A robot arm's forearm must leave the elbow joint at a right angle and set to one side. This piece joins the two. Zero is where the joint axis meets the forearm's axis.

- Joint output, shoulder 41 mm below zero, Ø120 outside: socket Ø104 H7 × 11.5 deep, eighteen radial M4, 3 mm dowel at radius 47.3 toward the forearm.
- Forearm, shoulder 61 mm out, Ø79 outside: socket Ø64 H7 × 11.5 deep, fourteen radial M4, 3 mm dowel at radius 27.3 on the joint's side.
- In both, screws lie 4.8 mm from the shoulder, evenly spaced with the dowel midway between two of them, and a 1.5 mm O-ring seals on the socket's floor.
- A cover closes the far end at 48 mm, with three M3 at radius 25, evenly spaced, the first at 80° from the forearm, anticlockwise as seen from the cover.
- Eight wires in a 3.4 mm bundle turn the corner inside and are tied by hand.
- Load: 52 N m held, 200 N m at the peak.
- IP54, painted, 1,000 a year.

A hollow corner with two accurate ends points to a casting: A356, poured in a gravity die round a sand core, with only the ends and holes machined. At 1,000 a year the die pays against milling a block that is mostly thrown away.

Each end is a spigot 11.3 mm long, so its shoulder seats before the tip touches. The forearm's is the weak one. Between its 49 mm bore and 64 mm outside, with fourteen 4 mm holes taken off, 200 N m gives about 17 MPa. That is low for this alloy, and the 5 mm walls elsewhere have larger sections.

The cover's end is not left open. A 6 mm lid takes the three M3 threads directly, which saves a bracket. A 38 mm hatch in its middle supports the core during casting, and afterwards lets fingers and a tool reach the wires.

CAD program (FreeCAD, mm):

```python
"""Elbow."""

import math
import FreeCAD as App
import Part
from FreeCAD import Vector

WRIST_OFFSET = 141  # J5 beside J1
EDGE = 0.3  # lead-in chamfers
CLOSE = 0.005
GLAND_DEPTH = 1.2
GLAND_WIDTH = 1.9
TIP = 0.2  # between a spigot's end and its socket's floor
DOWEL_DEPTH = 5


class WIDE:
    r, spigot, bore, depth = 60, 52, 44.5, 11.5
    thread, screws, screw_z = 4, 18, 4.8
    dowel, dowel_r = 3, 47.3


class MID:
    r, spigot, bore, depth = 39.5, 32, 24.5, 11.5
    thread, screws, screw_z = 4, 14, 4.8
    dowel, dowel_r = 3, 27.3


class SLIM:
    band = 7.5


for c in (WIDE, MID):
    c.length, c.land = c.depth - TIP, c.spigot - CLOSE
    c.gland, c.gland_r = c.depth - GLAND_DEPTH, c.spigot - GLAND_WIDTH  # the step that carries the O-ring


class LARGE:
    shoulder, well_r = 66, 25


class SMALL:
    port, front, gap, shoulder = SLIM, -62, 1.5, 45


SMALL.out = SMALL.front - SMALL.gap - SMALL.port.band  # the face that the next link seats on
WRIST = SMALL.shoulder - SMALL.out  # J5 from the forearm's middle, and J6 from J4: 116
ELBOW_SHOULDER = LARGE.shoulder + WRIST - WRIST_OFFSET


class ELBOW:
    port, shoulder, wall, seam, top = MID, 61, 5, 48, 61
    saddle = (-40.4, 45, 58)
    well_r, well_angle, hatch, lid = LARGE.well_r, 80, 19, 6
    barrel = ((-ELBOW_SHOULDER, WIDE.r, 0), (-10, 60.6, 0.025), (25, 59.3, 0.05), (55.5, 53.5, 0.06))


def polar(r, angle, z=0):
    return Vector(r * math.cos(math.radians(angle)), r * math.sin(math.radians(angle)), z)


def spaced(count, start=0):
    return [start + 360 * k / count for k in range(count)]


def turned(profile):
    """The solid that a closed (radius, z) profile sweeps about z."""
    points = [Vector(r, 0, z) for r, z in profile]
    return Part.Face(Part.makePolygon(points + points[:1])).revolve(Vector(0, 0, 0), Vector(0, 0, 1), 360)


def drills(d, r, angles, low, high):
    """Holes along z, on a circle."""
    return [Part.makeCylinder(d / 2, high - low, polar(r, a, low)) for a in angles]


def squarish(half, squareness, angle, z):
    """A point of a rounded square; squareness is the share by which its corners stand out of the circle."""
    return polar(half * (1 + squareness * math.sin(math.radians(2 * angle)) ** 2), angle, z)


def closed_curve(points):
    curve = Part.BSplineCurve()
    curve.interpolate(Points=points, PeriodicFlag=True, Parameters=[float(k) for k in range(len(points) + 1)])
    return Part.Wire([curve.toShape()])


def outline(z, half, squareness):
    return closed_curve([squarish(half, squareness, a, z) for a in spaced(24, 165)])


def row_at(rows, z, wall=0):
    """The row at z on the smooth curve through the given ones."""
    weights = [math.prod((z - b[0]) / (a[0] - b[0]) for b in rows if b is not a) for a in rows]
    half, squareness = (sum(w * row[k] for w, row in zip(weights, rows)) for k in (1, 2))
    return z, half - wall, squareness


def barrel(rows, wall=0, low=None, high=None):
    low, high = rows[0][0] if low is None else low, rows[-1][0] if high is None else high
    outlines = [outline(*row_at(rows, low + (high - low) * k / 8, wall)) for k in range(9)]
    return Part.makeLoft(outlines, True, False, False, 8)


def neck(j, wall=0):
    """The blend from a barrel to its round side port: it starts just under the barrel's skin, along it, and ends along x."""
    (low, high, wrap), radius, end = j.saddle, j.port.r - wall, j.shoulder - wall
    low, high = low + wall, high - wall

    def skin(angle, z):
        return squarish(*row_at(j.barrel, z, wall + 0.08)[1:], angle, z)

    ribs = []
    for turn in spaced(36, 190):
        spot = squarish(1, 0.08, turn, 0)
        angle, z = wrap * spot.y, (high + low) / 2 + (high - low) / 2 * spot.x
        foot = skin(angle, z)
        normal = (skin(angle + 0.1, z) - foot).cross(skin(angle, z + 0.1) - foot)
        rim = Vector(0, foot.y, foot.z).normalize() * radius
        ribs.append((foot, rim + Vector(normal.dot(foot - rim) / normal.x, 0, 0), rim + Vector(end, 0, 0)))
    hoops = [closed_curve([a * (1 - t) ** 2 + b * (2 * t * (1 - t)) + c * (t * t) for a, b, c in ribs]) for t in (k / 6 for k in range(7))]
    root = closed_curve([Vector(1, 0.85 * a.y, 0.85 * a.z) for a, _, _ in ribs])
    shell = Part.Compound([
        Part.Face(root),
        *Part.makeLoft([root, hoops[0]], False, True, False, 8).Faces,
        *Part.makeLoft(hoops, False, False, False, 8).Faces,
        Part.Face(hoops[-1]),
    ])
    shell.sewShape()
    return Part.makeSolid(shell.Shells[0])


def screw_angles(c):
    return spaced(c.screws, 180 / c.screws)


def spigot_profile(c):
    return [(c.gland_r, c.length), (c.gland_r, c.gland), (c.land - EDGE, c.gland), (c.land, c.gland - EDGE), (c.land, 0)]


def spigot(c):
    body = turned([(c.bore, 0), (c.bore, c.length), *spigot_profile(c)])
    holes = [Part.makeCylinder(c.thread / 2, c.spigot - c.bore + 1, polar(c.spigot, a, c.screw_z), polar(-1, a)) for a in screw_angles(c)]
    for r, depth in ((c.dowel / 2, DOWEL_DEPTH), (c.dowel / 2 - 0.1, DOWEL_DEPTH + 0.6)):
        holes.append(Part.makeCylinder(r, depth, Vector(c.dowel_r, 0, c.length), Vector(0, 0, -1)))
    for hole in holes:
        body = body.cut(hole)
    return body


def tee(j):
    return barrel(j.barrel).fuse(neck(j))


def port_bore(j):
    return Part.makeCylinder(j.port.bore, j.port.length + 30 + j.wall + 0.3, Vector(j.shoulder - j.wall - 0.3, 0, 0), Vector(1, 0, 0))


SIDE_PORT = App.Placement(Vector(ELBOW.shoulder, 0, 0), App.Rotation(Vector(0, 1, 0), 90))
ELBOW_INLET = App.Placement(Vector(0, 0, -ELBOW_SHOULDER), App.Rotation(Vector(1, 0, 0), 180))


def elbow_room():
    return barrel(ELBOW.barrel, ELBOW.wall, ELBOW.wall - ELBOW_SHOULDER, ELBOW.seam - ELBOW.lid).fuse(neck(ELBOW, ELBOW.wall))


part = tee(ELBOW)
part = part.cut(Part.makeBox(400, 400, 200, Vector(-200, -200, ELBOW.seam)))
part = part.cut(elbow_room())
part = part.cut(port_bore(ELBOW))
part = part.cut(Part.makeCylinder(WIDE.bore, ELBOW_SHOULDER, Vector(0, 0, -ELBOW_SHOULDER)))
part = part.cut(Part.makeCylinder(ELBOW.hatch, ELBOW.top - 1, Vector(0, 0, 1)))
part = part.fuse(spigot(MID).transformed(SIDE_PORT.toMatrix()))
part = part.fuse(spigot(WIDE).transformed(ELBOW_INLET.toMatrix())).removeSplitter()
for drill in drills(3, ELBOW.well_r, spaced(3, ELBOW.well_angle), 0, ELBOW.top):
    part = part.cut(drill)

result = part
Part.show(result)
```
